The front half of a toy robot's head carries the face and turns with the neck, 45 degrees each way. Measure from the neck's axis at the middle of its bearing, Y up and Z forward. The rear half meets it at Z 0, and its two 2.3 x 8 mm screws come from behind at X ±18.2, Y 30, through sockets 5 mm wide and 1 mm deep. The torso offers an 18.4 mm bore, a 4.2 mm gap centred on Y 0 for a twelve-sided collar 22 mm across, and two stop ribs 11.8 mm to either side, in front of the neck. Its top lies at Y 3.5, and beside the neck two raised rims, from X ±25.6 outward, reach up to Y 9. A visor 43 mm wide, from Y 16 to 42, sits on a plane at Z 13.5 with screws at X ±11, Y 30, and its lower edge has a notch 10.5 mm wide, up to Y 18, for a tab on the chin; a 5 mm lamp shines between the screws. Four 1 mm leads pass down the neck. A child turns the head against 70 mN m of clicks and may drop the toy indoors. 100,000 a year.

Compound curves, a pocket and screw posts in one piece, at 100,000 a year, point to injection moulding. ABS takes thread-forming screws and knocks. The shell is parted at Z 0 and its outside narrows forward from there, so it draws in one direction with a 1.4 mm wall.

The visor's pocket has its own floor at Z 13.5. That floor does three jobs: it takes the visor's screws in 2.6 mm holes, holds the lamp in a 5.1 mm hole with a drop of hot melt, and closes the ends of the two post holes. The posts are 4.8 mm wide and stand 1 mm past the parting, so they locate the halves before the screws bite.

The half neck is 18 mm outside and 15.2 inside, which leaves room for the leads. Its flange is about 3.3 mm wide in the 4.2 mm gap. A lug 4 mm wide reaches 14.5 mm from the axis and meets a stop rib at 45 degrees. Crest, jaw and chin are plates raised from the skin, and all are hollow behind. A solid chin, 2 mm of plate on 1.4 mm of skin, would make 3.4 mm, and its tab 2.8 mm with the pocket's wall; the face would show sink marks there and the moulding would cool slowly. So both are cored out from behind, which leaves 1.4 mm in the chin and no more than 1.7 mm in the tab. The jaw and the ridge on the crest, 0.8 mm of plate on a 1.4 mm wall, would make 2.2 mm and might sink faintly too; they are cored the same way, to 1.4 mm.

The model, in CadQuery:

```python
"""Head front. Y counts from the floor here: the middle of the neck's bearing, Y 0 in the brief, is at Y 244.5. X and Z are as in the brief."""

import math
import cadquery as cq

WALL = 1.4
DRAFT, BOSS_DRAFT, SKIN_DRAFT = 0.8, 0.6, 1.5
TALL = 45  # ribs and bosses run up into the shell
PILOT_D = 1.85
CLEAR_D = 2.6
POST_D = 4.8
SPIGOT = 1
HEAD_BASE, HEAD_TOP = 248.6, 300.5
HEAD_ROWS = ((HEAD_BASE, 18, 21, 2.2), (250.5, 21.2, 23.6, 2.2), (254, 23.6, 25, 2.2), (261, 25.6, 26.6, 2.3), (273, 27.2, 27.5, 2.4), (283, 26.4, 26.2, 2.4))
HEAD_CROWN = (HEAD_TOP - HEAD_ROWS[-1][0], 21.4, 21.2)
EAR_Y = 274.5
EAR = ((0, 20), (14, 20), (14, 27.6), (13, 29), (11, 29.4), (10.4, 30.8), (7, 32), (0, 32.6))
EAR_ROOM = ((0, 19), (12.4, 19), (12.4, 27.2), (9.4, 27.9), (8.8, 29.6), (0, 31))
VISOR = ((12.5, 260.8), (19.4, 266), (21.6, 277), (21, 284.2), (10, 286.6))
VISOR_FLOOR, VISOR_SCREWS = 13.5, ((-11, EAR_Y), (11, EAR_Y))
CREST, CREST_RISE = ((3, 293.6), (8.5, 298), (9, 310)), 1.2
CREST_RIDGE = ((2.4, 297.4), (4.5, 299.4), (4.6, 310))
JAW = ((19.5, 252), (23, 261.5), (20.8, 264.4), (13.6, 259))
CHIN, CHIN_TAB = ((6.4, 251), (5.4, 258.6)), ((5.2, 256.5), (4.7, 262))
CORES = ((0.8, JAW, 1), (2, CHIN, 1.2), (1.2, ((5.2, 254), CHIN_TAB[1]), 1), (2, CREST_RIDGE, 1))  # rise, outline, rounding; the tab's core runs down into the chin's
HEAD_SCREWS = ((-18.2, EAR_Y), (18.2, EAR_Y))
NECK_D, NECK_END, NECK_FLATS, NECK_FLANGE_Y = 18, 239.6, 22, 244.5
NECK_LUG_HALF, NECK_LUG_R = 2, 14.5
CLICKS = 12
CLICK_RISE = 0.25
FLANGE_W = 3.7


def tan(degrees):
    return math.tan(math.radians(degrees))


def polar(radius, degrees):
    return (radius * math.cos(math.radians(degrees)), radius * math.sin(math.radians(degrees)))


def both(points):
    """An outline from its right half, given from the bottom up."""
    return (*points, *((-x, y) for x, y in reversed(points) if x))


def corners(points, z, grow, r):
    """The outline at height z, grown all round: for each corner the start, middle and end of its rounding."""
    pts = [cq.Vector(x, y, z) for x, y in points]
    if sum(a.cross(b).z for a, b in zip(pts, pts[1:] + pts[:1])) < 0:
        pts.reverse()
    out = []
    for a, p, b in zip(pts[-1:] + pts, pts, pts[1:] + pts[:1]):
        n1, n2 = [(v - u).normalized().cross(cq.Vector(0, 0, 1)) for u, v in ((a, p), (p, b))]
        mitre = (n1 + n2) * (1 / (1 + n1.dot(n2)))
        convex = math.copysign(1, n1.cross(n2).z)
        radius = convex * max(r + convex * grow, 0.25)
        out.append([p + mitre * (grow - radius) + n * radius for n in (n1, mitre.normalized(), n2)])
    return out


def contour(points, z, grow, r):
    arcs = corners(points, z, grow, r)
    edges = []
    for this, after in zip(arcs, arcs[1:] + arcs[:1]):
        edges += [cq.Edge.makeThreePointArc(*this), cq.Edge.makeLine(this[2], after[0])]
    return cq.Wire.assembleEdges(edges)


def prism(points, z0, z1, grow, r, draft=DRAFT):
    """The outline drawn from z0, where it holds, to z1; it narrows on the way by the draft."""
    levels = ((z0, grow), (z1, grow - abs(z1 - z0) * tan(draft)))
    return cq.Workplane(obj=cq.Solid.makeLoft([contour(points, *level, r) for level in levels], True))


def lying(profile, half=False):
    """A profile (radius, y) turned about Y: all round, or only the half above the parting."""
    if half:
        return cq.Workplane("XY").polyline([(-r, y) for r, y in profile]).close().revolve(180, (0, 0), (0, 1))
    return cq.Workplane("YZ").polyline([(y, -r) for r, y in profile]).close().revolve(360, (0, 0), (1, 0))


def bore(d, y0, y1, half=False):
    """A round along Y whose ends are slightly pointed, as draft."""
    r = d / 2
    return lying(((0, y0 - r * tan(2)), (r, y0), (r, y1), (0, y1 + r * tan(2))), half)


def ears(profile, half=False):
    """A profile (radius, x) turned about the ears' axis, on both sides."""
    ear = lying(profile, half).rotate((0, 0, 0), (0, 0, 1), 90).translate((0, EAR_Y, 0))
    return ear.mirror("YZ", union=True)


def closing(row, depth, inward, down):
    """Rows that round off an end over depth: both edges come in, and the crown comes down."""
    y, wide, high, full = row
    last = math.radians(82)
    turns = [(math.sin(last * k / 8) / math.sin(last), (1 - math.cos(last * k / 8)) / (1 - math.cos(last))) for k in range(1, 9)]
    return [(y + depth * on, wide - inward * off, high - down * off, full) for on, off in turns]


def strides(rows):
    return [math.hypot(b[0] - a[0], max(abs(v - u) for u, v in zip(a[1:3], b[1:3]))) for a, b in zip(rows, rows[1:])]


def evened(rows, step):
    """Rows at even steps, on curves that pass through the given ones and never overshoot them."""
    steps = strides(rows)
    rates = [[(v - u) / h for u, v in zip(a, b)] for a, b, h in zip(rows, rows[1:], steps)]
    slopes = [rates[0], *([2 * p * q / (p + q) if p * q > 0 else 0 for p, q in zip(a, b)] for a, b in zip(rates, rates[1:])), rates[-1]]
    run = [0]
    for h in steps:
        run.append(run[-1] + h)
    count, out = max(round(run[-1] / step), 8), []
    for i in range(count + 1):
        s = run[-1] * i / count
        k = max(j for j in range(len(steps)) if run[j] <= s)
        t, h = (s - run[k]) / steps[k], steps[k]
        out.append([(1 + 2 * t) * (1 - t) ** 2 * a + t * (1 - t) ** 2 * h * p + t * t * (3 - 2 * t) * b + t * t * (t - 1) * h * q
                    for a, b, p, q in zip(rows[k], rows[k + 1], slopes[k], slopes[k + 1])])
    return out


def walled(rows, wall):
    """The rows one wall further in; further out, if the wall is negative."""
    first, last = rows[0][0], rows[-1][0]
    pick, out = (min if wall > 0 else max), []
    for row in rows:
        y = first + wall + (row[0] - first) * (last - first - 2 * wall) / (last - first)
        near = [(r, math.copysign(math.sqrt(max(wall ** 2 - (r[0] - y) ** 2, 0)), wall)) for r in rows if abs(r[0] - y) <= abs(wall) + 1e-6]
        out.append((y, pick(r[1] - w for r, w in near), pick(r[2] - w for r, w in near), row[3]))
    return out


def arch(row, base, tilt):
    """A section that stands on the parting: two quarter superellipses that lean in by the draft and meet at the crown."""
    y, wide, high, full = row
    high -= base
    u = [math.cos(k * math.pi / 8) ** (2 / full) for k in range(4)] + [0]
    fill = 3 / (2 + u[1])
    lean = min(high * tan(SKIN_DRAFT), wide / 3)
    quarter = [(1, 0), (1, fill * u[3] / 3), *((fill * u[k], fill * u[4 - k]) for k in range(1, 5))]
    right = [((wide - lean * v) * w, y + tilt * (base + high * v), base + high * v) for w, v in quarter]
    p = [cq.Vector(-x, y, z) for x, y, z in right] + [cq.Vector(*pole) for pole in right[-2::-1]]
    # the uniform cubic of these poles, by its points at the knots
    points = [
        p[0],
        (p[1] * 3 + p[2] * 7 + p[3] * 2) * (1 / 12),
        *((p[k] + p[k + 1] * 4 + p[k + 2]) * (1 / 6) for k in range(2, 7)),
        (p[7] * 2 + p[8] * 7 + p[9] * 3) * (1 / 12),
        p[10],
    ]
    tangents = [(p[1] - p[0]) * 3, (p[10] - p[9]) * 3]
    return cq.Edge.makeSpline(points, tangents=tangents, parameters=[float(k) for k in range(9)], scale=False)


def sill(edge):
    """The straight line that closes an arch."""
    return cq.Edge.makeLine(edge.endPoint(), edge.startPoint())


def eased(rows, reach):
    """Each row as the mean of its neighbours, which takes the kinks out."""
    spans = [rows[k - n:k + n + 1] for k in range(len(rows)) for n in [min(reach, k, len(rows) - 1 - k)]]
    return [[sum(column) / len(span) for column in zip(*span)] for span in spans]


def skull(wall=0.0, step=2.6):
    """Half of a smooth body along Y, through rows (y, half width, depth, fullness), rounded off beyond the last row.
    With a wall: the room inside, which reaches past the parting."""
    rows = [*HEAD_ROWS, *closing(HEAD_ROWS[-1], *HEAD_CROWN)]
    rows = eased(evened(rows, step / 12), 9)
    if wall:
        rows = eased(evened(walled(rows, wall), step / 12), 6)
    rows = evened(rows, step)
    first, last = rows[0][0], rows[-1][0]
    arches = [arch(r, -1 if wall > 0 else 0, tan(SKIN_DRAFT) * (first + last - 2 * r[0]) / (last - first)) for r in rows]
    body = cq.Solid.makeLoft([cq.Wire.assembleEdges([a, sill(a)]) for a in arches])
    # the vault is the largest face; flat faces close it below and at its ends
    vault = max(body.Faces(), key=lambda f: f.Area())
    *rims, end0, end1 = sorted(vault.Edges(), key=lambda e: e.positionAt(0.5).z)
    sills = [sill(e) for e in (end0, end1)]
    flats = [cq.Face.makeFromWires(cq.Wire.assembleEdges(edges)) for edges in ([*rims, *sills], [end0, sills[0]], [end1, sills[1]])]
    return cq.Workplane(obj=cq.Solid.makeSolid(cq.Shell.makeShell([vault, *flats])).fix())


def raised(body, points, r, draft=2, wall=0.0):
    """The part of a slightly larger body that lies within an outline: a plate that follows the skin. With a wall: the room under it."""
    return body.intersect(prism(points, -0.5 if wall else 0, 36, 18 * tan(draft) - wall, r, draft))


def posts(z0, z1):
    """The screw posts between two heights; they widen upward from their tips by the draft."""
    r0, r1 = [POST_D / 2 + (z + SPIGOT) * tan(BOSS_DRAFT) for z in (z0, z1)]
    post = cq.Solid.makeCone(r0, r1, z1 - z0, cq.Vector(0, 0, z0))
    return cq.Workplane("XY").pushPoints(HEAD_SCREWS).eachpoint(lambda loc: post.moved(loc))


def pilot(at, mouth, end):
    """The hole for a thread-forming screw, with its lead-in and draft."""
    r = PILOT_D / 2
    profile = ((0, mouth - 1), (r + 0.3, mouth - 1), (r + 0.3, mouth), (r, mouth + 0.4), (r - (end - mouth) * tan(BOSS_DRAFT), end), (0, end))
    return cq.Workplane("XZ").polyline(profile).close().revolve(360, (0, 0), (0, 1)).translate((*at, 0))


def click_flange(flats, y):
    """The upper half of a twelve-sided flange about Y, with blunt corners."""
    corner = flats / 2 / math.cos(math.pi / CLICKS)
    return (
        cq.Workplane("XZ")
        .polyline([polar(corner, (k + 0.5) * 360 / CLICKS) for k in range(CLICKS)])
        .close()
        .extrude(FLANGE_W, both=True)
        .intersect(bore(flats + 2 * CLICK_RISE, -FLANGE_W / 2 + 0.25, FLANGE_W / 2 - 0.25, half=True))
        .translate((0, y, 0))
    )


def head_room():
    return (
        skull(WALL)
        .union(raised(skull(WALL - CREST_RISE), both(CREST), 1.5, wall=WALL))
        .union(ears(EAR_ROOM))
        .union(bore(NECK_D - 2 * WALL, NECK_END - 1, HEAD_BASE + 4))
    )


def stop_lug():
    high = NECK_LUG_R - NECK_D / 2
    grow = high * tan(DRAFT)
    return (
        cq.Workplane("XY", origin=(0, NECK_FLANGE_Y, NECK_D / 2))
        .rect(2 * (NECK_LUG_HALF + grow), 2 * (1.3 + grow))
        .extrude(high, taper=DRAFT)
    )


def head_skin():
    neck = ((0, NECK_END), (NECK_D / 2 - 0.4, NECK_END + 0.3), (NECK_D / 2, NECK_END + 0.7), (NECK_D / 2, HEAD_BASE + 1), (0, HEAD_BASE + 1))
    return (
        skull()
        .union(ears(EAR, half=True))
        .union(raised(skull(-CREST_RISE), both(CREST), 1.5))
        .union(raised(skull(-2), both(CREST_RIDGE), 1))
        .union(raised(skull(-0.8), both(JAW), 1))
        .union(raised(skull(-1.4), both(CHIN_TAB), 1))
        .union(raised(skull(-2), both(CHIN), 1.2))
        .union(lying(neck, half=True))
        .union(click_flange(NECK_FLATS, NECK_FLANGE_Y))
        .union(stop_lug())
    )


def visor_pocket(grow=0.0):
    return prism(both(VISOR), VISOR_FLOOR - grow, TALL, grow, 2.5, -DRAFT)


# the skin less its room, with the visor's pocket and the screw posts left standing in it
room = head_room().cut(visor_pocket(WALL)).cut(posts(-SPIGOT - 2, TALL))
shell = head_skin().cut(room)
for rise, outline, r in CORES:
    shell = shell.cut(raised(skull(WALL - rise), both(outline), r, wall=WALL))  # cores the plates from behind, against sink marks
shell = shell.cut(visor_pocket().cut(prism(both(CHIN_TAB), VISOR_FLOOR - 1, TALL, 0.2, 1)))
shell = shell.union(posts(-SPIGOT, 0))
for at in HEAD_SCREWS:
    shell = shell.cut(pilot(at, -SPIGOT, VISOR_FLOOR - WALL))

floor = cq.Workplane("XY", origin=(0, 0, VISOR_FLOOR))
shell = shell.cut(floor.pushPoints(VISOR_SCREWS).circle(CLEAR_D / 2).extrude(3, both=True))
shell = shell.cut(floor.center(0, EAR_Y).circle(5.1 / 2).extrude(3, both=True))  # for a 5 mm lamp, held by a drop of hot melt

result = shell
```
